- Role: the last member of a gripper finger. Two swinging links hold it upright, and it holds the fingertip.
- Datum: upper pivot; x outward, z up along the gripping face.
- Second pivot, the elbow: x 13.85, z -17.42.
- Both pivots: 5.97 mm pins in flanged bushes, 7.03 mm outside, one pushed in from each side to 3.55 mm depth. Flanges are 0.45 mm thick.
- Link plates lie 9.2 mm apart on either side; about 0.3 mm of end play is wanted.
- Fingertip: seats at x -5.5 with a groove 8.06 mm wide, closed at z 29.2, with 1.7 mm corners. M3 screws at z 13.5 and 25.5 reach 5.5 mm in; a 4 × 10 spring pin at z 19.5 stands 2.3 mm out.
- Load, when one finger takes all the thrust: 50 N outward at z 27.4; up to 193 N at a pivot.
- Yearly need: 1,000.

The link gap gives the thickness: 8 mm plus two flanges makes 8.9 mm, which leaves the 0.3 mm of play. Outline and both pivot bores are milled and reamed in one set-up from 7075-T6, so the pivot distance is true. The second face and the tang follow.

An arm 10.4 mm wide runs down to the elbow and keeps 1.7 mm of metal round the 7 mm bores. The upright tang fills the fingertip's groove. Its top corners have a 2 mm radius, to clear the groove's 1.7 mm ones.

The tang is 7.7 mm deep, so the 10 mm spring pin sits in it and stands 2.3 mm out. The M3 threads go right through and have a countersink on the outer side.

At the foot of the tang the grip bends it with 50 × 21.8 = 1,090 N mm, or 14 N/mm² on 8 × 7.7 mm. Radii of 6 mm blend tang and arm. Each face has a shallow recess between the pivots.

The model, in CadQuery:

```python
"""Carrier."""

import math
import cadquery as cq

LEAD_IN = 0.3  # chamfer at the bores
EDGE_BREAK = 0.2  # chamfer along the carrier's outline
OUTER_ROOT, INNER_ROOT = (31, 86.7), (17, 104)
LINK_L = 55
TOE_IN = 0.5
LINK_W = 10.4
RECESS_W, RECESS_R, RECESS_DEPTH, RECESS_OFF = 6.4, 2.5, 0.4, 5.4
CARRIER_T, CARRIER_BLEND = 8, 6
TANG_IN, TANG_OUT, TANG_TOP, TANG_R = -5.5, 2.2, 29, 2
TIP_PIN_Z = 19.5
TIP_SCREW_STEP = 12
TIP_PIN_D = 4
TANG_SINK = 4.2
BUSH_OD = 7


def tilted(point, lean):
    """A point (x, z) turned outward about the origin."""
    c, s = math.cos(math.radians(lean)), math.sin(math.radians(lean))
    return point[0] * c + point[1] * s, point[1] * c - point[0] * s


ELBOW = tilted((OUTER_ROOT[0] - INNER_ROOT[0], OUTER_ROOT[1] - INNER_ROOT[1]), TOE_IN)  # in the carrier, seen from the upper pivot
TIP_SCREWS = [TIP_PIN_Z - TIP_SCREW_STEP / 2, TIP_PIN_Z + TIP_SCREW_STEP / 2]


def recess():
    """The shallow recess between two pins."""
    x, z = ELBOW
    return (
        cq.Workplane("XZ")
        .center(x / 2, z / 2)
        .transformed(rotate=(0, 0, math.degrees(math.atan2(z, x))))
        .box(math.hypot(x, z) - 2 * RECESS_OFF, RECESS_W, RECESS_DEPTH)
        .edges("|Y")
        .fillet(RECESS_R)
    )


def carrier_blank():
    """About the upper pivot: the upright tang, and the arm down to the elbow."""
    r, elbow = LINK_W / 2, cq.Vector(*ELBOW)
    way = elbow.normalized()
    out = cq.Vector(-way.y, way.x)

    def meet(start, x):
        return start + way * ((x - start.x) / way.x)

    knee_out, knee_in = meet(out * r, TANG_OUT), meet(out * -r, TANG_IN)
    start, tip, end = elbow + out * r, elbow + way * r, elbow - out * r
    blank = (
        cq.Workplane("XZ")
        .moveTo(start.x, start.y)
        .lineTo(knee_out.x, knee_out.y)
        .lineTo(TANG_OUT, TANG_TOP)
        .lineTo(TANG_IN, TANG_TOP)
        .lineTo(knee_in.x, knee_in.y)
        .lineTo(end.x, end.y)
        .threePointArc((tip.x, tip.y), (start.x, start.y))
        .close()
        .extrude(CARRIER_T / 2, both=True)
    )
    for knee in (knee_out, knee_in):
        blank = blank.edges(cq.selectors.NearestToPointSelector((knee.x, 0, knee.y))).fillet(CARRIER_BLEND)
    return blank


carrier = carrier_blank().faces("|Y").edges("not >Z").chamfer(EDGE_BREAK)

# rounded top corners of the tang
envelope = (
    cq.Workplane("XY", origin=(0, 0, -LINK_L))
    .box(2 * LINK_L, CARRIER_T, LINK_L + TANG_TOP, centered=(True, True, False))
    .edges("|X and >Z")
    .fillet(TANG_R)
)
carrier = carrier.intersect(envelope)

for side in (1, -1):
    carrier = carrier.cut(recess().translate((0, side * (CARRIER_T - RECESS_DEPTH) / 2, 0)))

# pivot bores
carrier = (
    carrier.copyWorkplane(cq.Workplane("XZ", origin=(0, -CARRIER_T / 2, 0)))
    .pushPoints([(0, 0), ELBOW])
    .hole(BUSH_OD)
)
carrier = (
    carrier.edges("%CIRCLE")
    .filter(lambda e: abs(e.radius() - BUSH_OD / 2) < 1e-4)
    .chamfer(LEAD_IN)
)

# tip screws and pin
tang_face = cq.Workplane("YZ", origin=(TANG_OUT, 0, 0))
carrier = (
    carrier.copyWorkplane(tang_face)
    .pushPoints([(0, z) for z in TIP_SCREWS])
    .cskHole(3, TANG_SINK, 90)
)
carrier = (
    carrier.copyWorkplane(tang_face)
    .pushPoints([(0, TIP_PIN_Z)])
    .cskHole(TIP_PIN_D, TIP_PIN_D + 2 * LEAD_IN, 90)
)

result = carrier
```
